A 20 mm pivot pin lies in a slot that is open downward, in a 12.7 mm thick steel plate inside a pallet truck's fork, and something must stop it dropping out. In work the pin is pressed up into the slot; only when the truck is jacked up does it hang, with 10 kg of wheels and levers shared between two such places. Allow 100 N at each for jolts. The plate has a recess 80 mm long and 7 mm deep, level with the pin's underside, with M5 threads 28 mm either side of the pin. Nothing may stand out of the recess, as the floor is close below. The yearly number is 400.

A flat strip across the slot is enough, since it holds only hanging parts. Cut 76 x 12 mm, it fits the recess with 2 mm to spare at each end and stays within the plate's thickness.

At 3.04 mm thick it bends under 100 N on a 56 mm span by 1.4 N m, which is 76 N/mm². With the 2.75 mm head of a button screw it fills 5.8 of the recess's 7 mm. Two 5.5 mm holes take the screws.

It is laser cut from galvanised sheet, so it needs no plating of its own. At this length it fits the tumbler, which takes off the burrs without handwork. The corners have a 2 mm radius. It is symmetrical and can be fitted either way round.

The part in CadQuery (millimetres):

```python
"""Keeper."""

import cadquery as cq

SHEET = 3.04
CLEAR = {3: 3.4, 4: 4.5, 5: 5.5, 6: 6.6, 8: 9, 10: 11, 12: 13.5}  # clearance holes, ISO 273 medium
SIDES = (-1, 1)
KEEPER_SCREWS = 56
KEEPER_LENGTH = 76


keeper = (
    cq.Workplane("XY")
    .box(12, KEEPER_LENGTH, SHEET, centered=(True, True, False))
    .edges("|Z")
    .fillet(2)
    .faces(">Z")
    .workplane(origin=(0, 0, SHEET))
    .pushPoints([(0, side * KEEPER_SCREWS / 2) for side in SIDES])
    .hole(CLEAR[5])
)

result = keeper
```
